- Needed: the only bearing of a small passive wheel, which must also line up the wheel's two halves.
- Wheel: two printed plastic halves, each 8.5 mm thick with an 8 mm bore, screwed face to face. The rear half must come off to change rollers; the front half may keep the bearing for good.
- Countersunk screw heads, 6.7 mm in diameter, lie in the front face on a radius of 9.5 mm.
- Axle: fixed stainless journal, 5.9 mm in diameter and 19.6 mm long, between a hexagon collar and a 9 mm washer.
- The plastic must not rub on either.
- Load 22 N, slow turning, no lubrication service.
- Volume: 2 a year.

Brass runs well on stainless steel at this load: 22 / (5.9 × 19) = 0.2 MPa. It is turned, with pilot, seat and bore cut in one chucking so that they share an axis.

One long bush serves better than one in each half, since its 6 mm bore stays straight however the halves meet. The first 8 mm behind the flange is a knurled seat of 8.08 mm, pressed into the front half for good. The rest is a 7.95 mm pilot, which centres the rear half yet lets it slide off.

The flange is 11 mm in diameter, which clears the screw heads by 0.6 mm, and 1 mm thick. The other end stands 1 mm out of the rear half. So brass, not plastic, meets washer and collar. The total length of 19 mm leaves 0.6 mm of end play.

The model, in build123d:

```python
"""Bush. The front wheel's one bearing: its seat is pressed into the hub's front half, and its pilot centres the rear half. z = 0 is the underside of the flange. The seat is knurled, and drawn plain."""

from build123d import *

LEAD_IN = 0.4
OMNI_W = 17
BUSH_D, BUSH_BORE, BUSH_SEAT_L, BUSH_FLANGE_D, BUSH_FLANGE_T, BUSH_PRESS = 8, 6, 8, 11, 1, 0.08
BUSH_L, BUSH_PILOT_D, BUSH_EDGE = OMNI_W + BUSH_FLANGE_T, BUSH_D - 0.05, 0.3  # it stands out behind the hub as far as its flange does in front


def turned(*points):
    """The solid of an outline of (radius, z) points about the z axis."""
    with BuildSketch(Plane.XZ) as outline:
        Polygon(*points, align=None)
    revolve(outline.sketch, Axis.Z)


bore, pilot, seat, flange = (d / 2 for d in (BUSH_BORE, BUSH_PILOT_D, BUSH_D + BUSH_PRESS, BUSH_FLANGE_D))
with BuildPart() as bush:
    turned(
        (bore + BUSH_EDGE, -BUSH_L), (pilot - BUSH_EDGE, -BUSH_L), (pilot, BUSH_EDGE - BUSH_L), (pilot, -BUSH_SEAT_L), (seat, LEAD_IN - BUSH_SEAT_L), (seat, 0),
        (flange, 0), (flange, BUSH_FLANGE_T), (bore, BUSH_FLANGE_T), (bore, BUSH_EDGE - BUSH_L),
    )

result = bush.part
```
